- Job: closes the outer end of a pulley housing, keeps fingers and dirt out, and is the face that customers see.
- Housing face: 128 x 81, edges broken by 1 mm. All positions are from its centre.
- Pulley cavity to close: 65 wide, 68 high, corner radius 8.5, centre 1.5 below the datum.
- Four screw passages to hide, 10.5 across: 55.5 to each side, 17.15 above and 20.85 below.
- Threads in the face: four M3, 8 deep, on 106 x 60.
- It may stand out by 10 mm. No screw head may project.
- No load beyond handling. Dry indoor use.
- 400 a year.

The cover only has to reach past the outermost passages, whose edges lie 60.75 from the centre. A plate of 124 x 77 does that and leaves an even border inside the housing's broken edges.

It is milled from 6061-T6 and anodised red. At 4.5 mm thick, the M3 cap heads sink 3 mm to lie flush, with 1.5 mm left beneath them. A 3.5 mm bevel runs round the front and leaves a 1 mm edge.

A spigot on the back, 1.5 high, enters the cavity with 0.1 mm of play on each side. It centres the plate, so the border stays even whatever the screw holes allow. Because the cavity lies 1.5 mm below the face's centre, the spigot does too, and the cover fits only one way up.

CAD program (CadQuery, mm):

```python
"""End cover. It seats on z = 0; the spigot beneath enters the pulley pocket."""

import cadquery as cq

CLEARANCE = {3: 3.4, 4: 4.5, 5: 5.5, 6: 6.6}
LEAD_IN = 0.4
PULLEY_FACE = 62
FLANGE_T = 1
FLANGE_HUB_H = 0.5
BEARING_X = PULLEY_FACE / 2 + FLANGE_T + FLANGE_HUB_H
HOUSING_H = 81
POCKET_W, POCKET_H, POCKET_Z, POCKET_R = 2 * BEARING_X, 68, 39, 8.5
COVER_W, COVER_H, COVER_T, COVER_BEVEL, COVER_R = 124, 77, 4.5, 3.5, 0.5
COVER_HOLES, COVER_SINK_D = (106, 60), 6.8
SPIGOT_H, SPIGOT_PLAY = 1.5, 0.1
M3_SINK = 3
SPIGOT = (POCKET_W - 2 * SPIGOT_PLAY, POCKET_H - 2 * SPIGOT_PLAY, POCKET_R - SPIGOT_PLAY)
SPIGOT_Y = POCKET_Z - HOUSING_H / 2

outline = cq.Workplane("XY").rect(COVER_W, COVER_H).extrude(COVER_T).edges("|Z").fillet(COVER_R)

spigot_w, spigot_h, spigot_r = SPIGOT
spigot = (
    cq.Workplane("XY")
    .center(0, SPIGOT_Y)
    .rect(spigot_w, spigot_h)
    .extrude(-SPIGOT_H)
    .edges("|Z")
    .fillet(spigot_r)
    .faces("<Z")
    .edges()
    .chamfer(LEAD_IN)
)

cover = (
    cq.Workplane("XY")
    .rect(COVER_W, COVER_H)
    .extrude(COVER_T)
    .faces(">Z")
    .edges()
    .chamfer(COVER_BEVEL)
    .intersect(outline)
    .union(spigot)
    .faces(">Z")
    .workplane(origin=(0, 0, COVER_T))
    .rarray(*COVER_HOLES, 2, 2)
    .cboreHole(CLEARANCE[3], COVER_SINK_D, M3_SINK)
)

result = cover
```
